On a filling head, this body carries the seal that closes a bottle's mouth, and gives way when the bottle meets it. It slides on a fixed steel stem, 13.9 mm in diameter, and hangs on the stem's head, which is 20 mm across. Heights count from the top of that head. A fixed block begins at +102. A spring, 19.8 mm inside and 23 outside, pushes down from the block and needs 62 mm at rest. The seal's face belongs at -111. A screwed nose, M36 x 1.5 with a 10 mm spigot, holds the seal, which is squeezed to 5.4 mm, and a washer 29.8 mm across and 6 mm thick. Each bottle lifts the bell 18 mm; it must stop at 25. It runs without oil in ethanol vapour, 40 times a minute. The need is 80 a year.

Acetal slides dry on stainless steel and stands ethanol, so the body can be its own bearing. It is turned from rod.

Plain acetal will not do, though: it charges as it rubs on the stem, and a spark from it can light the vapour. Seen from the side the body shows 108 cm² of plastic, and ISO 80079-36 allows 100 cm² in zone 1 with ethanol. So the rod is a static-dissipative acetal with a surface resistance under 1 gigaohm. The charge leaves through the stem, whose designer is asked to earth it, with no more than 1 megohm to the machine's frame. The steel nose, which only the body holds, is earthed through the body and the stem. The grade's figure holds for a short stretch of surface, and the nose is some 100 mm from the guide, so the resistance from nose to stem is still to be measured on the finished body; it too must be under 1 gigaohm.

The 14 mm guide bore is 77 mm long, from 0 to +77, more than five times the stem's diameter, so the bell does not tip and jam. Its lower end forms the shoulder that rests on the stem's head.

The upper 37 mm of the guide is a neck, 19 mm outside. It keeps the spring centred, and its end meets the block after exactly 25 mm. The spring sits on the step at +40, which gives it its 62 mm.

Below the guide the bore opens to 27 mm and clears the stem's head by 3.5 mm a side. At the bottom come a 30 mm pocket for washer and seal, 11.4 mm deep, and the M36 thread for the nose. The body is 64 mm across at its widest and ends at -121.

CAD program (CadQuery, mm):

```python
"""Bell. Slides on the stem; its neck guides the spring and ends the travel.

Here z = 0 is the step under the spring, 40 above the top of the stem's head.
Turned from static-dissipative acetal, under 1 gigaohm; plain acetal could spark.
"""

import cadquery as cq

Z_ROD = 1425
NOZZLE_BLOCK_H = 90
Z_BELL = 1273
BELL_D = 64
BELL_H = 161
BELL_BORE = 27
BELL_GUIDE = 40
BELL_TRAVEL = 25
STEM_D = 14
NOSE_THREAD = 36
NOSE_SPIGOT = 10
SEAL_GAP = 5.4
SEAL_POCKET = 30
SEAL_WASHER = 6
Z_BLOCK = Z_ROD - NOZZLE_BLOCK_H


def turned(*profile):
    """Revolves (radius, z) corners about z."""
    return cq.Workplane("XZ").polyline(profile).close().revolve(360, (0, 0), (0, 1))


r, bore, neck = BELL_D / 2, STEM_D / 2, Z_BLOCK - Z_BELL - BELL_TRAVEL
seat, thread = NOSE_SPIGOT + SEAL_GAP + SEAL_WASHER - BELL_H, NOSE_SPIGOT - BELL_H
bell = turned(
    (bore, neck), (9.5, neck), (9.5, 0), (r - 4, 0), (r - 3, -1), (r - 3, -BELL_GUIDE), (r, -BELL_GUIDE - 3), (r, 1 - BELL_H), (r - 1, -BELL_H),
    (NOSE_THREAD / 2, -BELL_H), (NOSE_THREAD / 2, thread), (SEAL_POCKET / 2, thread), (SEAL_POCKET / 2, seat), (BELL_BORE / 2, seat), (BELL_BORE / 2, -BELL_GUIDE), (bore, -BELL_GUIDE),
)

result = bell
```
